A robot's base is closed from below by a round plate, 164 mm across and 3 mm thick, and the joint must keep out wash water and hold 0.15 bar from inside. Centred on the base's axis, the plate lies in a 165 mm recess, 6.5 mm deep, round an opening of 142 mm. Twelve M4 screws on a 153 mm circle hold it; their heads are 2.2 mm high and must stay above the mounting face. Some oil and grease may drip on the seal. The yearly quantity is 400.

Screws stand only 153 × π / 12 = 40 mm apart, so the plate presses evenly enough for solid rubber. NBR stands oil and grease, and a flat ring is die-cut from sheet at little tool cost.

The sheet is 0.6 mm thick and is squeezed to 0.5. Plate and gasket then take 3.5 mm of the recess, which leaves 3 mm for screw heads of 2.2. The ring is 164 mm outside, like the plate, and 141 mm inside. Holes are 4.2 mm, close round the screws. That leaves 3.4 mm of clamped rubber on either side of each hole, inside and outside, so water that creeps along a screw still meets a seal.

The part in OpenSCAD (millimetres):

```openscad
// Bottom gasket.

$fn = 360;

function ring(pcd, n) = [for (k = [0 : n - 1]) pcd / 2 * [cos(k * 360 / n), sin(k * 360 / n)]];

GASKET_SHEET = 0.6;
FLOOR_D = 164;
FLOOR_SCREWS = ring(153, 12);
window_r = 70.5;
m = 4;  // screw size

module gasket(rim_r, window_r, screws, m) {
    linear_extrude(GASKET_SHEET)
        difference() {
            circle(rim_r);
            circle(window_r);
            for (s = screws)
                translate(s) circle(d = m + 0.2);
        }
}

gasket(FLOOR_D / 2, window_r, FLOOR_SCREWS, m);
```
